Fused fibre joints, each in a shrink sleeve 40 mm long and 2.3 to 2.6 mm thick, must be kept straight in a tray and be easy to press in and lift out by finger. One piece keeps twelve of them, side by side or in layers; it stands in a shallow seat whose floor is 24.6 mm along the sleeves by 25.0 mm across, and the next tray lies 10.5 mm above that floor. The need is 16,000 a year, for indoor use.

Twelve sleeves in one layer would need over 31 mm even if they touched, and the seat is 25 mm wide. I put them two deep in six slots at 3.8 mm pitch, which makes the block 24.4 mm wide and 7.2 mm high.

EPDM rubber lets one slot suit every sleeve. The seats are 2.2 mm across, so a sleeve of 2.3 to 2.6 mm is always squeezed lightly. The throat between them is 1.6 mm, and the ribs give way as a sleeve is pressed through. A flared mouth of 2.6 mm guides it in.

The block is 24 mm long. It grips each sleeve along more than half its length, which keeps the joint straight, and leaves 8 mm free at each end for the fingers.

The section is the same from end to end. It is compression moulded, and the soft ribs strip off the blades that form the slots.

The model, in OpenSCAD:

```openscad
// Splice holder. Soft rubber: its ribs give, so that a sleeve is gripped along its length and stays straight.

$fn = 96;

SLOTS = 6;
SLOT_PITCH = 3.8;
SEAT_D = 2.2;
SEAT_Z = [2.6, 5.1];
THROAT = 1.6;
MOUTH = 2.6;
HOLDER_L = 24;
HOLDER_W = 24.4;
HOLDER_H = 7.2;

eps = 0.01;

module seats() {
    for (z = SEAT_Z)
        translate([0, z])
            circle(d = SEAT_D);
}

module throat() {
    translate([-THROAT / 2, SEAT_Z[0]])
        square([THROAT, HOLDER_H - SEAT_Z[0] + eps]);
}

mouth_bottom = MOUTH - SEAT_D / tan(60);

module mouth() {
    polygon([
        [-MOUTH / 2, HOLDER_H + eps],
        [-MOUTH / 2, HOLDER_H],
        [-mouth_bottom / 2, HOLDER_H - SEAT_D / 2],
        [mouth_bottom / 2, HOLDER_H - SEAT_D / 2],
        [MOUTH / 2, HOLDER_H],
        [MOUTH / 2, HOLDER_H + eps]
    ]);
}

module slot() {
    seats();
    throat();
    mouth();
}

// The profile lies across the holder and runs along its length.
module holder() {
    rotate([90, 0, 90])
        linear_extrude(height = HOLDER_L, center = true)
            difference() {
                translate([-HOLDER_W / 2, 0])
                    square([HOLDER_W, HOLDER_H]);
                for (i = [0 : SLOTS - 1])
                    translate([(i - (SLOTS - 1) / 2) * SLOT_PITCH, 0])
                        slot();
            }
}

holder();
```
